This part holds one spark plug, thread up, in an indexing dial. Datum is the dial's top face.

- Dial: 15 mm thick aluminium with a 24 mm bore, opened to 30 mm for the top 5 mm. Your part must not stand above the face.
- Plug: its 20.8 mm hexagon rests on your part. The insulator below is 12.2 ±0.3 mm across and up to 50 mm long.
- Anvil: a fixed flat, 30 mm across, 55.1 mm below the datum. Pass it with 0.1 mm of clearance, and land on it when a press pushes down with 3.9 kN.

Centre the plug and brake it, so that it keeps its angle between stations but a 0.5 N m spindle can still turn it. Oily, indoors, up to 1,200 steps an hour. We need 288 a year.

It is a bush in the dial and a strut under the press, so I turn it from O1, harden it, grind seat and ends, and blue it against rust.

The 29.8 mm head fills the counterbore, and its shoulder sets the height. The seat is 24.05 mm, a press fit. A relief under the shoulder lets the grinding wheel run out and the head sit flat. Overall length is 55 mm, which leaves the 0.1 mm over the anvil. The lower rim is the smallest section, 187 mm², so 3.9 kN gives 21 MPa.

The 12.7 mm bore passes the thickest insulator with 0.2 mm to spare. For centring and braking I cut a groove, 17.5 mm across and 3.8 mm wide, for a soft O-ring with a 3 mm cord. A nominal insulator leaves 2.65 mm for the cord and squeezes it by 0.35 mm. The thinnest still squeezes it by 0.2 mm.

The model, in build123d:

```python
"""Nest."""

from build123d import *

UP = (0, 0, 1)
STANDING = (Align.CENTER, Align.CENTER, Align.MIN)
DIAL_T = 15
NEST_HEAD, NEST_HEAD_H, NEST_D, NEST_L, NEST_TIGHT = 30, 5, 24, 55, 0.05
NEST_BORE = 12.7  # takes the insulator of ISO 28741, 12.2 +-0.3; plugs with the 10.5 insulator need a set of nests of their own
RING_BORE, RING_CORD, RING_Z, RING_GROOVE = 11.5, 3, -10.5, 3.8
UNDERCUT_R, UNDERCUT_FLAT, UNDERCUT_L = 0.6, 1, 2.5  # at a shoulder that is hardened and ground
NEST = [(NEST_BORE / 2 + 1, 0), (NEST_HEAD / 2 - 0.1, 0), (NEST_HEAD / 2 - 0.1, -NEST_HEAD_H), ((NEST_D + NEST_TIGHT) / 2, -NEST_HEAD_H),
        ((NEST_D + NEST_TIGHT) / 2, -DIAL_T), (NEST_D / 2 - 1, -DIAL_T - 3), (NEST_D / 2 - 1, 1 - NEST_L), (NEST_D / 2 - 2, -NEST_L),
        (NEST_BORE / 2, -NEST_L), (NEST_BORE / 2, -1)]


def rod(d, starts, way, length, mode=Mode.ADD):
    """Cylinders that run along way from each start."""
    with Locations(*[Plane(start, z_dir=way).location for start in starts]):
        Cylinder(d / 2, length, align=STANDING, mode=mode)


def bore(d, starts, way, length):
    rod(d, starts, way, length, Mode.SUBTRACT)


def anticlockwise(points):
    area = sum(a[0] * b[1] - b[0] * a[1] for a, b in zip(points, points[1:] + points[:1]))
    return points if area > 0 else points[::-1]


def revolved(profile):
    """A round piece from its half section, as (radius, height)."""
    with BuildSketch(Plane.XZ) as sketch:
        Polygon(*anticlockwise(profile), align=None)
    revolve(sketch.sketch, Axis.Z)


def undercut(r, z, way):
    """The relief where a round of radius r meets its shoulder at height z: a ramp in, and a radius out."""
    root = r - UNDERCUT_R
    with BuildSketch(Plane.XZ) as sketch:
        Polygon(*anticlockwise([(r + 1, z), (root, z), (root, z + way * UNDERCUT_FLAT), (r, z + way * UNDERCUT_L), (r + 1, z + way * UNDERCUT_L)]), align=None)
        fillet(sketch.vertices().sort_by_distance((root, z))[0], UNDERCUT_R)
    revolve(sketch.sketch, Axis.Z, mode=Mode.SUBTRACT)


with BuildPart() as part:
    revolved(NEST)
    undercut(*NEST[3], -1)
    bore(RING_BORE + 2 * RING_CORD, [(0, 0, RING_Z - RING_GROOVE / 2)], UP, RING_GROOVE)

result = part.part
```
